This shaft carries a servo motor's rotor and drives the machine with up to 45 N m and at up to 1500 rpm; stations run rearward from the mounting face. The machine's hub needs 22 h6 from -57 to -7 mm, a 6 x 6 x 40 key 3 mm from the tip and an M6 centre thread, and pulls sideways with 900 N at -34 mm and pushes rearward along the shaft with 300 N; a 25 mm lip seal runs between -4.5 and 2.5 mm. Bearings of 25 mm bore, held both ways, and 20 mm bore sit from 5.5 to 22.5 and from 167 to 181 mm, a core of 33 mm bore with a 5.9 mm wide, 1.5 mm high tab from 34 to 138 mm between two 4 mm rings, and an encoder of 9 mm bore with a flat from 191 mm, which must be clocked to the tab and is held by an M4 screw; 20,000 are needed a year.

C45 is strong enough and can be hardened locally. The shaft is turned from bar, then the seal's track is induction-hardened and the seats are ground. Grinding needs a 60 degree centre at each end, and a plain tapped hole has none to run on, so both holes are countersunk at 60 degrees: the M6 to 7.4 mm across and the M4 at the rear to 6 mm, which leaves 0.8 mm to the encoder's flat. The encoder's screw reaches 6.8 mm into the shaft; the countersink takes 2.3 mm of that and leaves it 4.5 mm of thread, more than its own diameter.

Bending peaks at the relief under the rear end of the front bearing, 24.4 mm in diameter: 41 N m gives 29 MPa. Peak torque puts 36 MPa of shear on the shaft end at its keyway, taken as 18.5 mm round.

The diameters fall from a 37 mm collar at 142 mm towards both ends, so every piece slides on from its own end. Core and rings press against the collar. The core's seat is 33.06 mm, for a 0.06 mm press fit, and ends at 22.5 mm as the front bearing's shoulder; a circlip groove locks the bearing from the front.

Key slot, core groove and encoder flat all lie on one side, so they can be milled without turning the shaft, and the flat is clocked to the tab. The core groove runs out at the front so that the tabs can enter.

The model, in CadQuery:

```python
"""Shaft."""

import math
import cadquery as cq

LEAD_IN = 0.5
FRONT_BEARING, FRONT_BEARING_AT = (25, 62, 17, 36.6), 5.5
REAR_BEARING, REAR_BEARING_AT = (20, 47, 14, 28.6), 167
SHAFT_CLIP_GROOVE = 23.9
SHAFT_CLIP_SLOT = 1.3
SHAFT_D, SHAFT_TIP, SHOULDER_AT = 21.99, -57, -7
KEY_W = 6
KEY_H = 6
KEY_L = 40
KEY_DEPTH = 3.5
KEY_FROM_TIP = 3
KEY_GRIP = 0.02  # keyway P9
TIP_THREAD, TIP_DRILL, TIP_TAPPED, TIP_DRILLED, TIP_CENTRE = 6, 5, 16, 20, 7.4
TRACK_D, SHOULDER_EDGE = 24.98, 0.2  # under the lip seal, which goes on over a sleeve; the shoulder keeps its face for the hub
SEAT_GRIP = 0.01  # bearing seats k5
CORE_BORE, CORE_GRIP = 33, 0.06
CORE_KEY_W = 6
CORE_KEY_DEPTH = 2
COLLAR_D, COLLAR_L, NECK_D, PASS_D = 37, 8, 26, 18
STUB_D, STUB_PLAY, STUB_AT, STUB_L = 9, 0.02, 191, 12  # for the encoder
FLAT_Y = 3.8
FLAT_L = 7
STUB_THREAD, STUB_DRILL, STUB_TAPPED, STUB_DRILLED, STUB_CENTRE = 4, 3.3, 10, 13, 6  # the centre leaves 0.8 to the flat
RELIEF_W, RELIEF_DEPTH = 2, 0.3
SHEET_T, SHEETS, STACK_AT = 0.5, 208, 34  # the core's sheets: thickness, count and where they begin
STACK_L = SHEET_T * SHEETS
STACK_END = STACK_AT + STACK_L
RING_T = 4
COLLAR_AT = STACK_END + RING_T


def tan(degrees):
    return math.tan(math.radians(degrees))


def section(corners):
    """Half a section through the axis, from corners (radius, z)."""
    return cq.Workplane("XZ").polyline(corners).close()


def tapped_hole(thread, drill, tapped, drilled, centre):
    """A blind tapped hole that runs from the origin toward -Z and ends in the drill's point, with a plain 60 degree centre at the mouth."""
    return section([(0, 0), (centre / 2, 0), (thread / 2, -(centre - thread) / 2 * tan(60)), (thread / 2, -tapped),
                    (drill / 2, -tapped), (drill / 2, -drilled),
                    (0, -drilled - drill / 2 * tan(20))]).revolve(360, (0, 0, 0), (0, 1, 0))


SHAFT_END = STUB_AT + STUB_L
KEY_AT = SHAFT_TIP + KEY_FROM_TIP + KEY_L / 2
KEY_FLOOR, CORE_KEY_FLOOR = SHAFT_D / 2 - KEY_DEPTH, CORE_BORE / 2 - CORE_KEY_DEPTH
CLIP_AT = FRONT_BEARING_AT - SHAFT_CLIP_SLOT
FRONT_SEAT_D, REAR_SEAT_D, CORE_SEAT_D = FRONT_BEARING[0] + SEAT_GRIP, REAR_BEARING[0] + SEAT_GRIP, CORE_BORE + CORE_GRIP
FRONT_SHOULDER_AT, REAR_SEAT_END = FRONT_BEARING_AT + FRONT_BEARING[2], REAR_BEARING_AT + REAR_BEARING[2]
SHAFT_GROOVES = [(SHAFT_D - 2 * RELIEF_DEPTH, SHOULDER_AT - RELIEF_W, RELIEF_W), (SHAFT_CLIP_GROOVE, CLIP_AT, SHAFT_CLIP_SLOT),
                 (FRONT_SEAT_D - 2 * RELIEF_DEPTH, FRONT_SHOULDER_AT - RELIEF_W, RELIEF_W),
                 (CORE_SEAT_D - 2 * RELIEF_DEPTH, COLLAR_AT - RELIEF_W, RELIEF_W),
                 (REAR_SEAT_D - 2 * RELIEF_DEPTH, REAR_BEARING_AT, RELIEF_W), (STUB_D - 2 * RELIEF_DEPTH, STUB_AT, RELIEF_W)]


def shaft_front(stock=0):
    """The shaft from its tip to the collar, with so much grinding stock on the journals."""
    end, track, seat, core = SHAFT_D / 2 + stock, TRACK_D / 2 + stock, FRONT_SEAT_D / 2 + stock, CORE_SEAT_D / 2 + stock
    tip, nose = 0.8 + stock, SHOULDER_EDGE + stock  # chamfers
    return [(end - tip, SHAFT_TIP), (end, SHAFT_TIP + tip), (end, SHOULDER_AT), (track - nose, SHOULDER_AT), (track, SHOULDER_AT + 2.5 * nose),
            (track, CLIP_AT + 0.5), (seat, CLIP_AT + 0.8), (seat, FRONT_SHOULDER_AT), (core - LEAD_IN - stock, FRONT_SHOULDER_AT),
            (core, FRONT_SHOULDER_AT + 4 * (LEAD_IN + stock)), (core, COLLAR_AT), (COLLAR_D / 2, COLLAR_AT)]


def shaft_rear(stock=0):
    """The shaft from its rear end to the collar."""
    stub, seat, lead = (STUB_D - STUB_PLAY) / 2 + stock, REAR_SEAT_D / 2 + stock, LEAD_IN + stock
    return [(stub - lead, SHAFT_END), (stub, SHAFT_END - lead), (stub, STUB_AT), (PASS_D / 2 - LEAD_IN, STUB_AT), (PASS_D / 2, STUB_AT - LEAD_IN),
            (PASS_D / 2, REAR_SEAT_END + LEAD_IN), (seat - lead, REAR_SEAT_END + LEAD_IN), (seat, REAR_SEAT_END - stock), (seat, REAR_BEARING_AT),
            (NECK_D / 2, REAR_BEARING_AT), (NECK_D / 2, COLLAR_AT + COLLAR_L), (COLLAR_D / 2 - LEAD_IN, COLLAR_AT + COLLAR_L),
            (COLLAR_D / 2, COLLAR_AT + COLLAR_L - LEAD_IN)]


shaft = section([(0, SHAFT_TIP), *shaft_front(), *shaft_rear()[::-1], (0, SHAFT_END)]).revolve(360, (0, 0, 0), (0, 1, 0))
for root, station, width in SHAFT_GROOVES:
    shaft = shaft.cut(cq.Workplane("XY", origin=(0, 0, station)).circle(COLLAR_D).circle(root / 2).extrude(width))

tip_hole = tapped_hole(TIP_THREAD, TIP_DRILL, TIP_TAPPED, TIP_DRILLED, TIP_CENTRE)
shaft = shaft.cut(tip_hole.rotate((0, 0, 0), (1, 0, 0), 180).translate((0, 0, SHAFT_TIP)))
# likewise, so that the seats can be ground between centres
stub_hole = tapped_hole(STUB_THREAD, STUB_DRILL, STUB_TAPPED, STUB_DRILLED, STUB_CENTRE)
shaft = shaft.cut(stub_hole.translate((0, 0, SHAFT_END)))

keyway = (
    cq.Workplane("XZ", origin=(0, KEY_FLOOR, KEY_AT))
    .slot2D(KEY_L - KEY_GRIP, KEY_W - KEY_GRIP, 90)
    .extrude(-KEY_H)
)
core_keyway = (
    cq.Workplane("XZ", origin=(0, CORE_KEY_FLOOR, (FRONT_SHOULDER_AT + STACK_END) / 2))
    .slot2D(STACK_END - FRONT_SHOULDER_AT + CORE_KEY_W, CORE_KEY_W, 90)
    .extrude(-2 * CORE_KEY_DEPTH)
)
flat = (
    cq.Workplane("XY", origin=(0, FLAT_Y, SHAFT_END - FLAT_L))
    .box(STUB_D, STUB_D, FLAT_L, centered=(True, False, False))
)
shaft = shaft.cut(keyway).cut(core_keyway).cut(flat)

result = shaft
```
